We need the bottom plate of a 2.8 g robot that slides on three legs, ten a year; with the origin at mid-plate, x to the rear and y to the right, it takes 0.5 mm legs at (-4.2, ±5.5) and (6.7, 0), and 0.5 mm posts at (-7.2, ±7.85) and (7.5, -0.36). Two vibration motors, discs 10 mm across and 2.7 mm thick, stand on edge with their axes along y at x -1.4, 1.9 mm above the plate's top face, their inner faces at y ±6.5 and a 0.3 mm pad outside each; a spacer 0.254 mm thick, with a 3 mm tenon centred at the same x, stands against each inner face. A 12 mm square cell lies in the middle on two release strips at y ±4.9, whose ends at x 7.6 must be free to grip, and each motor shakes the plate with 0.025 N at 30 Hz.

The plate must locate everything in one piece, so it is a flat laser cutting. Phenolic laminate, 0.254 mm thick, is light and insulates under the cell.

Each motor slot is 9.27 mm long. A 10 mm disc whose centre is 1.9 mm up has a 9.25 mm chord at the top face, so the motor settles on the slot's ends at the right height and needs no bracket. The slot is 3.02 mm wide, for motor, pad and 0.02 mm of glue. The spacer's notch opens into it, so spacer and motor touch.

Leg and post holes are 0.54 mm, which leaves room for glue. The main rear edge stops at x 6.4, so 1.2 mm of each strip sticks out to be pulled. A tongue 3.6 mm wide runs on to x 8 and carries the rear leg and post. The front edge is set back between two lobes, which hold the front posts.

The part in build123d (millimetres):

```python
"""Lower plate."""

import math
from build123d import *

plate_t = 0.254
carbon_t = 0.1
web_film_t = 0.025
web_t = 2 * carbon_t + web_film_t
glue_gap = 0.02                     # across a glued slot
rod_play = 0.04                     # across a glued rod, post or leg
post_d = 0.5
chassis_l = 16
chassis_w = 20
lobe_y, corner_r, notch_r = 5.6, 0.9, 0.3
lower_front_x = -5.9
lower_rear_x, lower_rear_r = 6.4, 1.6
tongue_w = 3.6                      # carries the rear leg
leg_d = 0.5
leg_l = 7
wall_tenon_l = 3
legs_at = [(-4.2, -5.5), (-4.2, 5.5), (6.7, 0)]
motor_d, motor_t, motor_gap = 10, 2.7, 13
motor_x, motor_z = -1.4, 8.9
pad_t = 0.3
motor_y = motor_gap / 2 + motor_t / 2
corner_posts_at = [(-7.2, -motor_y), (-7.2, motor_y)]
rear_post_at = (7.5, -web_t / 2 - post_d / 2)


def span(xs, ys, mode=Mode.ADD):
    """A rectangle between two x and two y."""
    with Locations((sum(xs) / 2, sum(ys) / 2)):
        Rectangle(abs(xs[1] - xs[0]), abs(ys[1] - ys[0]), mode=mode)


def about(size):
    return (-size / 2, size / 2)


def holes(places, d):
    with Locations(*places):
        Circle(d / 2, mode=Mode.SUBTRACT)


def plate_sketch(front_x, rear_x, rear_r, slot_l):
    """Two lobes ahead of the motors; beside each motor's slot, a notch for a spacer. The foam pad takes up the motor's thickness."""
    with BuildSketch() as s:
        span((-chassis_l / 2, rear_x), about(chassis_w))
        span((-chassis_l / 2, front_x), (-lobe_y, lobe_y), Mode.SUBTRACT)
        fillet(s.vertices().group_by(Axis.X)[1], notch_r)
        fillet(s.vertices().group_by(Axis.X)[0], corner_r)
        fillet(s.vertices().group_by(Axis.X)[-1], rear_r)
        with Locations(*[(motor_x, side * (motor_y + pad_t / 2)) for side in (-1, 1)]):
            Rectangle(slot_l + glue_gap, motor_t + pad_t + glue_gap, mode=Mode.SUBTRACT)
        with Locations(*[(motor_x, side * (motor_gap - plate_t) / 2) for side in (-1, 1)]):
            Rectangle(wall_tenon_l + glue_gap, plate_t + glue_gap, mode=Mode.SUBTRACT)
        holes([*corner_posts_at, rear_post_at], post_d + rod_play)
    return s.sketch


chord = 2 * math.sqrt((motor_d / 2) ** 2 - (motor_z - leg_l) ** 2)      # each motor seats on the ends of its slot
with BuildPart() as p:
    with BuildSketch():
        add(plate_sketch(lower_front_x, lower_rear_x, lower_rear_r, chord))
        with Locations((lower_rear_x, 0)):
            RectangleRounded(chassis_l - 2 * lower_rear_x, tongue_w, corner_r)
        holes(legs_at, leg_d + rod_play)
        holes([rear_post_at], post_d + rod_play)
    extrude(amount=plate_t)

result = p.part
```
